This piston presses a floating stem into its seat, and works a switch when an overload drives it back. Heights are from its underside, seated.
- Slides 5.1 mm down in a 30.2 mm bore and on a fixed 4.7 mm post, straight up to 12.3 mm; sealed on both at 6.2 bar.
- Carries the stem's flat, hard sole at 13.5 mm with 457 N. The sole tilts up to 13° and twists 20°.
- A fixed ring, 20 mm inside and 29.6 mm outside, hangs down to 12.9 mm.
- A 17 mm spring pushes from below; its upper end is at 8.5 mm.
- At 180°, a radial plunger with a 1.23 mm nose radius, axis at 6.1 mm, must move out 0.3 mm in the first 0.64 mm of travel and stay out to the end.
- At 0°, a 3.5 mm screw point at 6.5 mm, tip 12.7 mm from the axis, keeps the piston in and stops it turning.
- Greased; 1,000 a year.

The stem's edge rocks on this piston under full load, so it is 42CrMo4, turned, with the top pad induction hardened and ground. The pad rises 1.4 mm inside the fixed ring and is flat over 12.3 mm; its edge is crowned R4 so that the tilting sole doesn't meet a corner.

The rim is ground to 30.17 mm. With bearing bands from bottom to top it guides over 11.5 mm and cocks by only 0.15°. Both seal grooves leave 1.45 mm for a 1.78 mm cord, a squeeze of 18.5 %.

Above the lower rim comes a 27.6 mm waist, then a 25° ramp: 0.64 mm × tan 25° = 0.3 mm at the plunger. The rib above keeps it out to full stroke.

The notch for the screw is 5.4 mm wide and open at the top. Its lower end stays 0.35 mm off the screw when seated, so no thrust is lost there.

The part in FreeCAD (millimetres):

```python
"""Piston."""

import math
import FreeCAD as App
import Part
from FreeCAD import Vector

EDGE = 0.3
DOG_THREAD_D = 5
DOG_PITCH = 0.8
DOG_L = 10
DOG_TOP = 22.7
SEAT_D = 17.6
PISTON_D, PISTON_H, PISTON_BORE = 30.17, 12.1, 5  # the ground rim guides it, and cocks by 0.15 degrees; the bore carries the inner seal
PAD_D, PAD_FOOT_D, PAD_H, PAD_R = 15, 18.6, 1.4, 4  # hardened and ground face, on whose crowned edge the stem rocks
GLAND_W, GLAND_Z, GLAND_D, POST_GLAND_Z, POST_GLAND_D = 2.2, 1.4, 27.3, 9.8, 7.6
CUP_DEPTH = 8.5  # assist spring's pocket
WAIST_Z, WAIST_D, RAMP_Z, RAMP_ANGLE = 4.4, 27.6, 6, 25  # waist and switch ramp under the rib
RAMP_TOP = RAMP_Z + (PISTON_D - WAIST_D) / 2 / math.tan(math.radians(RAMP_ANGLE))
NOTCH_W = DOG_THREAD_D + 0.4  # the dog finds it within 4 degrees either way, and the thread can't bear on the rib
NOTCH_FLOOR = DOG_TOP - DOG_L - DOG_PITCH  # the dog screw is run in until it touches here, and backed off one turn
NOTCH_Z = WAIST_Z + NOTCH_W / 2  # its end stays 0.35 off the dog screw, so that all the thrust seats the stem


def circles(part, r, z):
    """The round edges of that radius about the axis at that height."""
    return [e for e in part.Edges if isinstance(e.Curve, Part.Circle) and abs(e.Curve.Radius - r) < 1e-4 and (e.Curve.Center - Vector(0, 0, z)).Length < 1e-4]


PISTON_PROFILE = [
    (SEAT_D / 2 + EDGE, 0), (PISTON_D / 2 - EDGE, 0), (PISTON_D / 2, EDGE),
    (PISTON_D / 2, GLAND_Z), (GLAND_D / 2, GLAND_Z), (GLAND_D / 2, GLAND_Z + GLAND_W), (PISTON_D / 2, GLAND_Z + GLAND_W),
    (PISTON_D / 2, WAIST_Z), (WAIST_D / 2, WAIST_Z), (WAIST_D / 2, RAMP_Z), (PISTON_D / 2, RAMP_TOP),
    (PISTON_D / 2, PISTON_H - EDGE), (PISTON_D / 2 - EDGE, PISTON_H), (PAD_FOOT_D / 2, PISTON_H), (PAD_D / 2, PISTON_H + PAD_H),
    (PISTON_BORE / 2 + EDGE, PISTON_H + PAD_H), (PISTON_BORE / 2, PISTON_H + PAD_H - EDGE),
    (PISTON_BORE / 2, POST_GLAND_Z + GLAND_W), (POST_GLAND_D / 2, POST_GLAND_Z + GLAND_W), (POST_GLAND_D / 2, POST_GLAND_Z), (PISTON_BORE / 2, POST_GLAND_Z),
    (PISTON_BORE / 2, CUP_DEPTH + EDGE), (PISTON_BORE / 2 + EDGE, CUP_DEPTH), (SEAT_D / 2, CUP_DEPTH), (SEAT_D / 2, EDGE),
]

points = [Vector(x, 0, z) for x, z in PISTON_PROFILE]
profile = Part.Face(Part.makePolygon(points + points[:1]))
piston = profile.revolve(Vector(0, 0, 0), Vector(0, 0, 1), 360)
piston = piston.makeFillet(PAD_R, circles(piston, PAD_D / 2, PISTON_H + PAD_H))

# Notch in the rib for the dog screw
left = Vector(NOTCH_FLOOR, -NOTCH_W / 2, NOTCH_Z)
right = Vector(NOTCH_FLOOR, NOTCH_W / 2, NOTCH_Z)
up = Vector(0, 0, PISTON_H)
end = Part.Arc(left, Vector(NOTCH_FLOOR, 0, WAIST_Z), right).toShape()
sides = Part.makePolygon([right, right + up, left + up, left])
notch = Part.Face(Part.Wire([end] + sides.Edges)).extrude(Vector(PISTON_D, 0, 0))
piston = piston.cut(notch)

result = piston
Part.show(result)
```
